Behind a low side opening of an indoor robot lie its fuses and a fan's dust filter. The opening needs a removable cover that also lets cooling air in.

Datum: centre of the opening; sizes across × up.

- Two posts behind the cover have M4 threads at (±68, ±66) mm.
- The neighbouring panels leave 153 × 172 mm.
- The filter lies flat inside, 79 to 86 mm above the centre, and draws its air from below.
- Open area for air: at least 2,000 mm², with no gap that admits a 12 mm finger.
- With the cover off, nothing of it may remain in the way of the filter.
- It is seen by the public and knocked by shoes and cleaning machines.
- 20 a year.

A flat plate does all of this: no hinge is left in the filter's way, and four M4 screws at the posts hold it. I laser-cut it from 2 mm 5052-H32, slots included, and powder coat it black against scuffs.

At 151.8 × 171 mm it leaves 0.6 mm at each side and 0.5 mm above and below.

The air enters through five slots, 90 × 5 mm, in the upper half, with their middle lines from 28 to 68 mm above the centre. They lie just below the filter, so the air turns up into it. Their open area is 5 × 445 = 2,220 mm². A 5 mm slot keeps a finger out, and the 5 mm bars between the slots are as wide as the gaps. The slots end 45 mm from the middle, well inside the posts, so these do not cover them.

CAD program (CadQuery, mm):

```python
"""Fuse door. Behind it lie the fuses and the fan's filter."""

import cadquery as cq

FLOOR_Z = 50
DECK_Z = 222
POST_Y = 76.5
INLET_W, INLET_H, INLET_Z = 90, 5, range(28, 70, 10)  # air slots: length, width, and heights of their middle lines above the door's centre
SHEET = 2
CLEAR = {3: 3.4, 4: 4.5, 5: 5.5, 6: 6.6, 8: 9}
SIDES = (1, -1)

PANEL_SCREW_DZ = 66
DOOR_SCREW_Y = 68
DOOR_HOLES = [(a * DOOR_SCREW_Y, b * PANEL_SCREW_DZ) for b in (-1, 1) for a in SIDES]

door = (
    cq.Workplane("XY")
    .box(2 * (POST_Y - 0.6), DECK_Z - FLOOR_Z - 1, SHEET, centered=(True, True, False))
    .edges("|Z")
    .fillet(2)
    .faces(">Z")
    .workplane(origin=(0, 0, SHEET))
    .pushPoints([(0, up) for up in INLET_Z])
    .slot2D(INLET_W, INLET_H)
    .cutThruAll()
    .pushPoints(DOOR_HOLES)
    .hole(CLEAR[4])
)

result = door
```
